In a small parallel gripper, a micro servo turns this crank, which moves one finger directly and drives a second crank the opposite way at the same speed. The servo's axis is the datum, with x toward the finger's pivot at 28 mm. The servo's two-armed horn takes M2 screws at x = ±6.5, and its M2 centre screw has a 4 mm head, to be reached through the crank.

The finger's pivot is a flanged bush with a 3.96 mm shank, 3.2 mm long, on which the crank must turn freely. The second crank's axis is 25 mm away, toward −y when this crank is at 0°. Travel is −3 to 57°, with a stop at 65°. The tooth form is yours to choose, and the partner will copy it. A stall gives 0.22 N·m, half of it for each finger. 400 a year.

Gear and lever can be one flat piece, so the crank is laser-cut from 3 mm acrylic and only the bush hole is reamed, to 4 mm.

The teeth are coarse: module 2, twelve to a full circle, rolling on a 12.5 mm radius. Each is 3.1 mm thick there, with 0.3 mm of backlash for cutting errors. The contact moves through 60°, so five teeth on the side facing the partner are enough, and they still mesh at the 65° stop. At stall a tooth takes 110 / 12.5 = 8.8 N, about 6.5 MPa at its root, which has 0.7 mm fillets.

The lever is 4.6 mm wide and blends into the hub at 1.5 mm radii. It takes 110 / 28 = 3.9 N at the pivot, or 3.9 × 18 / 10.6 = 7 MPa at the hub. A 7 mm eye leaves 1.5 mm round the bush. The centre hole is 4.3 mm.

CAD program (CadQuery, mm):

```python
"""Drive crank."""

import math
import cadquery as cq

T = 3  # acrylic sheet
BLEND_R = 1.5
M2_HOLE = 2.3
M4_HOLE = 4.3
MICRO_HORN_PITCH = 13
MODULE, TEETH, PRESSURE_ANGLE, BACKLASH, ROOT_FILLET = 2, 12, 20, 0.3, 0.7
PITCH_R = 12.5  # the teeth are shifted outward by 0.3 of a module, and roll on this circle
ROOT_R = PITCH_R - 1.25 * MODULE
DRIVE_TEETH = (-180, 5)
CRANK_L = 28
BAR_W = 4.6
EYE_D = 7
BUSH_HOLE = 4


def polar(radius, angle):
    return radius * math.cos(math.radians(angle)), radius * math.sin(math.radians(angle))


def gear_tooth():
    """An involute tooth along +x, each flank drawn as two arcs."""
    base_r, tip_r = MODULE * TEETH / 2 * math.cos(math.radians(PRESSURE_ANGLE)), PITCH_R + MODULE

    def roll(r):
        a = math.acos(base_r / r)
        return math.degrees(math.tan(a) - a)

    def flank(r, side):
        return polar(r, side * (90 / TEETH - math.degrees(BACKLASH / 4 / PITCH_R) + roll(PITCH_R) - roll(max(r, base_r))))

    low_mid, high_mid = (base_r + PITCH_R) / 2, (PITCH_R + tip_r) / 2
    return (
        cq.Workplane("XY")
        .lineTo(*flank(base_r, -1))
        .threePointArc(flank(low_mid, -1), flank(PITCH_R, -1))
        .threePointArc(flank(high_mid, -1), flank(tip_r, -1))
        .lineTo(*flank(tip_r, 1))
        .threePointArc(flank(high_mid, 1), flank(PITCH_R, 1))
        .threePointArc(flank(low_mid, 1), flank(base_r, 1))
        .close()
        .extrude(T)
    )


def crank_arm(hub_d):
    """A bar from its hub to the finger's eye, blended into both."""
    return (
        cq.Workplane("XY")
        .circle(hub_d / 2)
        .extrude(T)
        .union(cq.Workplane("XY").box(CRANK_L, BAR_W, T, centered=(False, True, False)))
        .union(cq.Workplane("XY").center(CRANK_L, 0).circle(EYE_D / 2).extrude(T))
        .edges("|Z")
        .filter(lambda e: abs(abs(e.Center().y) - BAR_W / 2) < 1e-3)
        .fillet(BLEND_R)
    )


def at_tooth_root(edge):
    """Whether an upright edge is where a tooth meets the root circle, clear of the bar."""
    c = edge.Center()
    return abs(math.hypot(c.x, c.y) - ROOT_R) < 1e-3 and c.x < ROOT_R - 1


crank = crank_arm(2 * ROOT_R)
first, count = DRIVE_TEETH
tooth = gear_tooth()
for i in range(count):
    crank = crank.union(tooth.rotate((0, 0, 0), (0, 0, 1), first + i * 360 / TEETH))
crank = crank.edges("|Z").filter(at_tooth_root).fillet(ROOT_FILLET)

result = (
    cq.Workplane("XY", origin=(0, 0, T))
    .add(crank.val())
    .pushPoints([(0, 0)])
    .hole(M4_HOLE)  # round the horn's centre screw
    .rarray(MICRO_HORN_PITCH, 1, 2, 1)
    .hole(M2_HOLE)
    .pushPoints([(CRANK_L, 0)])
    .hole(BUSH_HOLE)
)
```
